- Closes one open side of a drone's hub against dust and fingers. It carries no flight load.
- It stands upright between two parallel plates, 50 mm apart and 3 mm thick.
- Datum: middle of the side, on the lower plate's upper face. Both plates have two slots, 2.2 mm wide and 31.6 mm long over their round ends, centred 45 mm either side of the datum.
- Hinge blocks at both ends leave 149 mm of free length.
- A post stands 2 mm behind the middle of its inner face, and two more stand 15 mm behind that face.
- It must come out when the upper plate is lifted, with nothing else to undo.
- 480 a year.

With no load to carry, the panel only has to fill the opening and stay put. I rout it from 2 mm phenolic laminate, which slips into the 2.2 mm slots.

The body is 146 × 49.8 mm, 3 mm shorter than the space between the hinge blocks. Two tabs on each long edge, 30 mm wide, enter the plates' slots. They are 2.8 mm high. With the panel standing on the lower plate, they end 0.2 mm short of that plate's outer face and 0.4 mm short of the upper one's, so nothing stands proud. Once the upper plate is on, the panel is trapped and needs no screw.

The body's height leaves 0.2 mm of play between the plates. A 50 mm body would leave none: a panel routed 0.1 mm too high would hold the upper plate off the hinge blocks.

A router can't cut a sharp inside corner, and a rounded one would hold the panel off the plate. Each tab root therefore has a 3.2 mm relief, eight in all. The panel is symmetrical, so it can't be fitted the wrong way round.

The model, in FreeCAD:

```python
"""Hub panel, drawn lying flat: x runs along the hub's side from its middle, y up from the lower plate's upper face, z outward from the panel's inner face."""

import FreeCAD as App
import Part
from FreeCAD import Vector

HUB_GAP = 50
PANEL_PLAY = 0.2  # so that the upper plate rests on the hinge blocks, not on the panel
WALL_T, TAB_W, TAB_H, RELIEF_D = 2, 30, 2.8, 3.2
PANEL_L = 146
PANEL_TABS = (-45, 45)


def wall_face(length, height, tabs, top=TAB_H):
    """A wall with tabs on both long edges, relieved at their roots."""
    tab = TAB_W / 2
    mid = (TAB_W + RELIEF_D) / 2
    root = TAB_W / 2 + RELIEF_D
    edges = []
    # lower edge from left to right, then upper edge from right to left
    for s, y, tip in ((1, 0, -TAB_H), (-1, height, height + top)):
        start = Vector(-s * length / 2, y, 0)
        for x in tabs[::s]:
            p = [
                Vector(x - s * root, y, 0),
                Vector(x - s * mid, y + s * RELIEF_D / 2, 0),
                Vector(x - s * tab, y, 0),
                Vector(x - s * tab, tip, 0),
                Vector(x + s * tab, tip, 0),
                Vector(x + s * tab, y, 0),
                Vector(x + s * mid, y + s * RELIEF_D / 2, 0),
                Vector(x + s * root, y, 0),
            ]
            edges += [
                Part.LineSegment(start, p[0]).toShape(),
                Part.Arc(p[0], p[1], p[2]).toShape(),
                Part.LineSegment(p[2], p[3]).toShape(),
                Part.LineSegment(p[3], p[4]).toShape(),
                Part.LineSegment(p[4], p[5]).toShape(),
                Part.Arc(p[5], p[6], p[7]).toShape(),
            ]
            start = p[7]
        corner = Vector(s * length / 2, y, 0)
        edges.append(Part.LineSegment(start, corner).toShape())
        edges.append(Part.LineSegment(corner, Vector(s * length / 2, height - y, 0)).toShape())
    return Part.Face(Part.Wire(edges))


outline = wall_face(PANEL_L, HUB_GAP - PANEL_PLAY, PANEL_TABS)
thickness = WALL_T

panel = outline.extrude(Vector(0, 0, thickness))

result = panel
Part.show(result)
```
